A robot's shoulder rides above a fixed column, and this part joins the shoulder to the carriage behind the column. Heights are from the top face of the carriage's collar, angles from the rear.

- Collar: a plate 10 mm thick that wraps the rear to 96° each side. Its ends are 12 mm thick and taper off inside the part to 110°. The part stands on it and is joined to its ends.
- A ring 402 mm across with a 270 mm bore sits on top and carries the shoulder.
- The column, 344 mm across, stands inside. At the bottom of travel its top stands at 476 mm.
- In front, the column is to be shielded to at least 170 mm below the collar.
- Loads: 2.3 kN m of twist and 2.0 kN m of tilt. Stiffness matters, as the arm reaches 1.75 m.
- 100 a year.

Twist at the shoulder shows up 1.75 m away, so the section has to be closed. S355 plate is laser-cut, rolled to a tube 376 mm across with a 10 mm wall, and welded along the front.

Under 2.3 kN m it is sheared by only T/(2At) = 1.1 MPa. Over its height it twists about 0.04 mrad, or 0.06 mm at the tool. With the seam left open, and its ends free to warp, it would be about a thousand times softer.

The inside is 356 mm, which leaves 6 mm round the column. The tube is 480 mm high above the collar, so the column's top stops 4 mm short of the ring.

In front the plate runs on to 191 mm below the collar's top face as an apron, which shields the column and gives the collar's ends a wall to be welded to. The edges of its foot and the outer edges of its sides are chamfered 1 mm. Each side has three M5 threads, tapped after welding.

CAD program (build123d, mm):

```python
"""Barrel shell, round the column's axis. The collar's top face is at z = 948, and the rear is +x."""

import math
from dataclasses import dataclass
from build123d import *

UP = (0, 0, 1)
CUT = Mode.SUBTRACT
LEAD_IN = 1  # chamfer on bores and spigots
EDGE_BREAK, ROUGH_BREAK = 0.5, 1  # chamfer on a cut edge that a hand meets, and on a plasma-cut, rolled or cast one
PITCH = {3: 0.5, 4: 0.7, 5: 0.8, 6: 1, 8: 1.25, 10: 1.5, 12: 1.75, 16: 2, 20: 2.5}


@dataclass
class Holes:
    """A row of like holes: their mouths, the way out of the metal, and their size."""
    at: list
    out: tuple
    d: float
    depth: float
    through: bool = True
    pitch: float = 0
    reamed: bool = False
    sink: tuple = (0, 0)

    def seats(self, lift=0):
        """Where the screws' heads bear, z along the screw."""
        return [Plane(Vector(p) + Vector(self.out) * (lift - self.sink[1]), z_dir=self.out).location for p in self.at]

    def threads(self):
        return [{"male": False, "d": self.d, "pitch": self.pitch, "from": list(p), "to": list(Vector(p) - Vector(self.out) * self.depth)} for p in self.at]


def tapped(m, at, out, depth, through=False, pitch=None):
    return Holes(at, out, m, depth, through, pitch or PITCH[m])


def polar(r, *angles):
    return [(r * math.cos(math.radians(a)), r * math.sin(math.radians(a))) for a in angles]


def both(v, middle=0):
    return (middle - v, middle + v)


def radial(angle):
    return (*polar(1, angle)[0], 0)


def on_round(r, angle, *heights):
    """Mouths on a drum's side, and the way out of it."""
    return [(*polar(r, angle)[0], z) for z in heights], radial(angle)


SHELF_R, SHELF_Z = 210, (914, 938)
BARREL_R, SHELL_T, APRON_ANGLE = 188, 10, 96  # a closed tube, whose front runs on down as an apron
SKIRT_Z = 757
SHELL_Z = (948, 1428)
COLLAR_R = 168
SHELL_HOLES = [tapped(5, *on_round(BARREL_R, a, 771, 814, 896), SHELL_T + 0.5, True) for a in both(106)]


def rod(d, start, way, length, mode=Mode.ADD):
    with Locations(Plane(start, z_dir=way)):
        Cylinder(d / 2, length, align=(Align.CENTER, Align.CENTER, Align.MIN), mode=mode)


def disc(d, z0, z1, mode=Mode.ADD):
    rod(d, (0, 0, z0), UP, z1 - z0, mode)


def outline(points, plane=Plane.XY):
    """A closed outline; a point's third figure rounds that corner."""
    with BuildSketch(plane) as sketch:
        Polygon(*(p[:2] for p in points), align=None)
        for p in points:
            if len(p) > 2 and p[2]:
                fillet(sketch.vertices().sort_by_distance((*p[:2], 0))[0], p[2])
    return sketch.sketch


def turned(profile, mode=Mode.ADD, at=Plane.XY):
    """A body of revolution from (radius, height) points."""
    revolve(outline(profile, Plane(at.origin, x_dir=at.x_dir, z_dir=-at.y_dir)), Axis(at.origin, at.z_dir), mode=mode)


def seat(d, depth, mouth, out, lead=LEAD_IN):
    """A machined bore with its lead-in."""
    turned([(0, 0), (d / 2 + lead, 0), (d / 2, -lead), (d / 2, -depth), (0, -depth)], CUT, Plane(mouth, z_dir=out))


def drill(*rows):
    """Cuts rows of holes; a blind thread has its core hole three pitches deeper."""
    for row in rows:
        steps = [(row.d, row.depth), row.sink]
        if row.pitch and not row.through:
            steps.append((row.d - row.pitch, row.depth + 3 * row.pitch))
        with Locations(*(Plane(p, z_dir=row.out) for p in row.at)):
            for d, depth in steps:
                if d:
                    Cylinder(d / 2, depth, align=(Align.CENTER, Align.CENTER, Align.MAX), mode=CUT)


def break_mouths(*rows):
    """Chamfers the mouths of rows of holes, or of their counterbores."""
    for row in rows:
        for p in row.at:
            seat(row.sink[0] or row.d, 2 * EDGE_BREAK, p, row.out, EDGE_BREAK)


def sector(r0, r1, a0, a1, z0, z1, mode=Mode.ADD):
    section = outline([(r0, z0), (r1, z0), (r1, z1), (r0, z1)], Plane.XZ.rotated((0, 0, a0)))
    revolve(section, Axis.Z, a1 - a0, mode=mode)


with BuildPart() as shell:
    disc(2 * BARREL_R, SKIRT_Z, SHELL_Z[1])
    disc(2 * (BARREL_R - SHELL_T), SKIRT_Z, SHELL_Z[1], CUT)
    chamfer(shell.edges().group_by(Axis.Z)[0], ROUGH_BREAK)
    sector(COLLAR_R, SHELF_R, -APRON_ANGLE, APRON_ANGLE, SKIRT_Z, SHELL_Z[0], CUT)
    with BuildSketch(Plane.XY.offset(SKIRT_Z)):  # the apron's sides are chamfered up to the collar
        with Locations(*polar(BARREL_R, *both(APRON_ANGLE))):
            RegularPolygon(ROUGH_BREAK, 4)
    extrude(amount=SHELF_Z[1] - SKIRT_Z, mode=CUT)
    drill(*SHELL_HOLES)
    break_mouths(*SHELL_HOLES)

result = shell.part
```
